Design the body that carries a space arm's shoulder drive on its mount and encloses motor and electronics.

Datum: the drive plate's face, z = 0, on the joint axis. The plate is 160 mm across, with eight M4 screws on a 151 mm circle from 22.5° and two 4 mm dowels there at 0 and 180°. Screw heads are 7 mm across. The motor reaches 68.2 mm from the axis.

The mount's face is at z = 148: eight M6 screws on 130 mm from 22.5°, two 6 mm dowels on 128 mm at 0 and 180°. A circuit board reaching 55 mm from the axis must come out there.

Two connectors leave sideways at 85° and 135°, z = 124: body 18 mm, flange 28 mm square, M2.5 screws at ±11 mm.

Loads: 145 N m about the axis; at launch 1,000 N across it at z = -60. Four a year, for vacuum.

Motor and screw heads leave a narrow ring for the wall: 68.2 to 72 mm from the axis. I use a 138 mm bore and 141 mm outside, so the motor clears by 0.8 mm and the heads by 1.5 mm.

Launch bending is 1,000 N × 208 mm / 22,700 mm³ = 9 MPa, and 145 N m adds 3 MPa of shear. Aluminium 6061 is ample, so strength does not set the 1.5 mm wall.

At four a year it is turned from tube. A 4 mm flange takes the M4 screws. The far end has an 8 mm floor, for M6 threads, with a 116 mm opening for the board.

The connectors need flat seats, so a thicker band is left over the last 40 mm and milled to two pads, 30 mm wide and 74.5 mm from the axis. They give the M2.5 screws about 6 mm of thread. Radii of 6.5 mm blend pads into wall.

The model, in FreeCAD:

```python
"""Base can."""

import math
import FreeCAD as App
import Part
from FreeCAD import Vector

SLIP = 0.02  # the play of a dowel in the piece that it locates
EDGE = 0.3  # broken edge
CLEAR = {2.5: 2.9, 3: 3.4, 4: 4.5, 5: 5.5, 6: 6.6, 8: 9}
UP, DOWN = Vector(0, 0, 1), Vector(0, 0, -1)


def polar(r, angle, z=0):
    return Vector(r * math.cos(math.radians(angle)), r * math.sin(math.radians(angle)), z)


def circle_of(count, pcd, z, start=0):
    return [polar(pcd / 2, start + 360 * k / count, z) for k in range(count)]


RIM_D = 160
DRUM_PCD = 151
DRUM_BOLTS = circle_of(8, DRUM_PCD, 0, 22.5)
DRUM_DOWELS = circle_of(2, DRUM_PCD, 0)
DRUM_SCREW = 4
DOWEL = 4
CAN_LENGTH, CAN_BORE, CAN_D, CAN_FLANGE, CAN_FLOOR, CAN_OPENING = 148, 138, 141, 4, 8, 116
BASE_BOLTS = circle_of(8, 130, CAN_LENGTH, 22.5)
BASE_DOWELS = circle_of(2, 128, CAN_LENGTH)
BASE_SCREW = 6
BASE_DOWEL = 6
OUTLET_Z, OUTLET_ANGLES = CAN_LENGTH - 24, (85, 135)  # the two harness outlets
PAD_R, PAD_W, PAD_LENGTH, PAD_FILLET = 74.5, 30, 40, 6.5  # the flat under each
OUTLET_BODY = 18
OUTLET_SCREW = 2.5
OUTLET_BOLTS = [(x, y) for x in (-11, 11) for y in (-11, 11)]
PAD_Z = CAN_LENGTH - PAD_LENGTH


def turned(outline):
    """The solid of revolution of an outline of (diameter, z)."""
    points = [Vector(d / 2, 0, z) for d, z in outline]
    face = Part.Face(Part.makePolygon(points + points[:1]))
    return face.revolve(Vector(0, 0, 0), UP, 360)


def drill(piece, *patterns):
    """Cuts patterns of holes (diameter, depth, places, way) into the piece. Threads are plain, at their major diameter."""
    tools = [Part.makeCylinder(d / 2, depth, p, way) for d, depth, places, way in patterns for p in places]
    return piece.cut(tools)


def can_end():
    """The can's outside at its two pads."""
    r, half = CAN_D / 2, PAD_W / 2
    # centre of the fillet between the round wall and a pad's side, in the pad's frame
    cy = half + PAD_FILLET
    cx = math.sqrt((r + PAD_FILLET) ** 2 - cy ** 2)
    turn = math.degrees(math.atan2(cy, cx))
    middle = Vector(cx, cy, 0) + (Vector(-cx, -cy, 0).normalize() + Vector(0, -1, 0)).normalize() * PAD_FILLET

    edges = []
    for k, angle in enumerate(OUTLET_ANGLES):
        def place(x, y):
            return polar(x, angle, PAD_Z) + polar(y, angle + 90)

        corners = [place(cx, -half), place(PAD_R, -half), place(PAD_R, half), place(cx, half)]
        start, end = polar(r, angle - turn, PAD_Z), polar(r, angle + turn, PAD_Z)
        edges.append(Part.Arc(start, place(middle.x, -middle.y), corners[0]).toShape())
        edges += [Part.LineSegment(a, b).toShape() for a, b in zip(corners, corners[1:])]
        edges.append(Part.Arc(corners[3], place(middle.x, middle.y), end).toShape())

        following = OUTLET_ANGLES[k + 1] if k + 1 < len(OUTLET_ANGLES) else OUTLET_ANGLES[0] + 360
        edges.append(Part.Arc(end, polar(r, (angle + following) / 2, PAD_Z), polar(r, following - turn, PAD_Z)).toShape())
    return Part.Face(Part.Wire(edges))


CAN_HOLES = [
    (CLEAR[DRUM_SCREW], CAN_FLANGE, DRUM_BOLTS, UP),
    (DOWEL + SLIP, CAN_FLANGE, DRUM_DOWELS, UP),
    (BASE_SCREW, CAN_FLOOR, BASE_BOLTS, DOWN),
    (BASE_DOWEL + SLIP, CAN_FLOOR, BASE_DOWELS, DOWN),
]
OUTLET_HOLES = []
for a in OUTLET_ANGLES:
    centre, depth = polar(PAD_R, a, OUTLET_Z), PAD_R - CAN_BORE / 2 + 1.5
    bolts = [centre + polar(x, a - 90, y) for x, y in OUTLET_BOLTS]
    OUTLET_HOLES += [(OUTLET_BODY + 0.5, depth, [centre], polar(-1, a)), (OUTLET_SCREW, depth, bolts, polar(-1, a))]

can = can_end().extrude(Vector(0, 0, PAD_LENGTH))
can = can.fuse(turned([
    (0, 0), (RIM_D - 2 * EDGE, 0), (RIM_D, EDGE), (RIM_D, CAN_FLANGE - EDGE), (RIM_D - 2 * EDGE, CAN_FLANGE),
    (CAN_D, CAN_FLANGE), (CAN_D, PAD_Z), (0, PAD_Z),
])).removeSplitter()
can = can.cut(turned([
    (0, 0), (CAN_BORE + 2 * EDGE, 0), (CAN_BORE, EDGE), (CAN_BORE, CAN_LENGTH - CAN_FLOOR),
    (CAN_OPENING, CAN_LENGTH - CAN_FLOOR), (CAN_OPENING, CAN_LENGTH), (0, CAN_LENGTH),
]))
can = drill(can, *CAN_HOLES, *OUTLET_HOLES)

result = can.removeSplitter()
Part.show(result)
```
